Growers oil and hose their mower's drive chain often, with the wheels left on and no tools at hand, and this part closes the opening above that chain. Lengths run toward the motor from midway between the axles and depths inward from its outer face: the case ends at -203 mm, its top lip is 16 mm deep with M4 threads 9.5 mm in at -180 and 0 mm, a hood begins at 114 mm, and the opening ends at a rail's face 42 mm in, whose top lies 10 mm below the lip's. From 79 mm on, a 5 mm motor plate stands upright against that rail; 40 hatches are needed a year, for use in mud and rain.

The lid lies on the lip but must also close the 10 mm step down to the rail. A flat sheet would leave that gap open to grass. So the hatch is 2 mm 5052 sheet with one fold: the flange reaches 11.5 mm down from the hatch's top and ends 0.5 mm above the level of the rail's top.

The hatch is 315 mm long and stops 2 mm short of the hood. It is 41.5 mm deep as far as 76 mm, where the flange ends just before the motor plate. Beyond that it narrows to 36 mm and passes the plate with 1 mm to spare.

Two 4.5 mm holes match the lip's threads, so two thumb screws hold it and it lifts straight off. The outer corners are rounded to 3 mm for bare hands. It is laser-cut and powder-coated.

The hatch comes off by hand, and bares a slot 26 mm wide (42 - 16) through which fingers reach chain and sprocket. A guard that opens without tools must stop what it covers. So a plastic-coated magnet, 10 mm across and 3 mm thick, is held under the hatch by an M3 countersunk screw and locknut, through a 3.4 mm hole at -90 mm, 31.5 mm in. It lies midway between the thumb screws, so that raising either end moves it, and 5 mm above the chain.

The case's designer is asked for a sealed switch that this magnet holds closed. It goes on the rail's face at -90 mm, at most 30 mm long, 10 mm deep and no higher than the rail's top, which leaves 7 mm up to the magnet (10 - 3). It must open before the hatch has risen 8 mm, and be rated to break the 0.6 A at 18 V of the stop button's line, or its contact may weld shut. Wired in line with the stop button's contact, it cuts the wheel drive and lets the brakes close, and so does a broken wire. Putting the hatch back must not start the drive by itself. Without this switch the magnet protects nobody, so the mower must not run until it is fitted.

Once the switch is fitted, the chain stands still while it is bare. To oil its whole length, the grower shuts the hatch, drives on 1.2 m and opens it again, twice over, for each opening bares about a third of the chain.

The model, in OpenSCAD:

```openscad
/* Chain hatch. It comes off by two thumb screws with the wheels on, to oil, check and hose the long chain; z points down, and its flange closes the gap to the rail. */

$fn = 96;
eps = 0.01;

// clearance holes by thread
CLEAR_3 = 3.4;
CLEAR_4 = 4.5;
PLATE = 5;
SHEET = 2;
BEND_R = 2;
PROFILE = 20;
SILL = 140;
INNER_Y = 50;
HALF = PROFILE / 2;
RAIL_FACE = INNER_Y + HALF;
GUARD_ENDS = [-185, 199];
GUARD_FLOOR = 84;
GUARD_OUT = 102;
GUARD_L = GUARD_ENDS[1] - GUARD_ENDS[0];
GUARD_MIDDLE = (GUARD_ENDS[0] + GUARD_ENDS[1]) / 2;
SHROUD_LOW = GUARD_FLOOR + SHEET;
SHROUD_H = 84;
SHROUD_TO = 112;
SHROUD_L = GUARD_L + 2 * (BEND_R + SHEET);
LIP_HOLE = 9.5;
HATCH_SCREWS = [-180, 0];
MAGNET_AT = [-90, 31.5];  // midway between the thumb screws; its magnet holds the drive's safety switch closed
HATCH_STEP = 76;
HATCH_GAP = 0.5;
HATCH_DEPTH = SHROUD_LOW + SHROUD_H + SHEET - SILL - PROFILE - HATCH_GAP;
CORNER_R = 3;

start = -GUARD_MIDDLE - SHROUD_L / 2;
width = GUARD_OUT - RAIL_FACE - HATCH_GAP;

function arc(centre, r, from, to, steps = 24) =
    [for (i = [0:steps])
        let (a = from + (to - from) * i / steps)
        centre + r * [cos(a), sin(a)]];

// The edge of a sheet that lies on z = 0, folded up with its outside at this distance, and run along x.
module flange(at, depth, length) {
    r = BEND_R + SHEET;
    rotate([90, 0, 90])
        linear_extrude(length)
            polygon(concat(
                [[at - r - 1, 0]],
                arc([at - r, r], r, -90, 0),
                [[at, depth], [at - SHEET, depth]],
                arc([at - r, r], BEND_R, 0, -90),
                [[at - r - 1, SHEET]]
            ));
}

// The flat of the hatch; y runs from the cover's outside toward the rail, and its far end is narrower, beside the motor plate.
module hatch_top() {
    difference() {
        union() {
            hull() {
                for (x = [start + CORNER_R, SHROUD_TO - CORNER_R])
                    translate([x, CORNER_R]) circle(CORNER_R);
                translate([start, CORNER_R])
                    square([SHROUD_TO - start, width - PLATE - HATCH_GAP - CORNER_R]);
            }
            translate([start, CORNER_R])
                square([HATCH_STEP - start, width - BEND_R - SHEET - CORNER_R]);
        }
        for (x = HATCH_SCREWS)
            translate([x, LIP_HOLE]) circle(d = CLEAR_4);
        translate(MAGNET_AT) circle(d = CLEAR_3);
    }
}

union() {
    linear_extrude(SHEET) hatch_top();
    translate([start, 0, 0])
        flange(width, HATCH_DEPTH, HATCH_STEP - start);
}
```
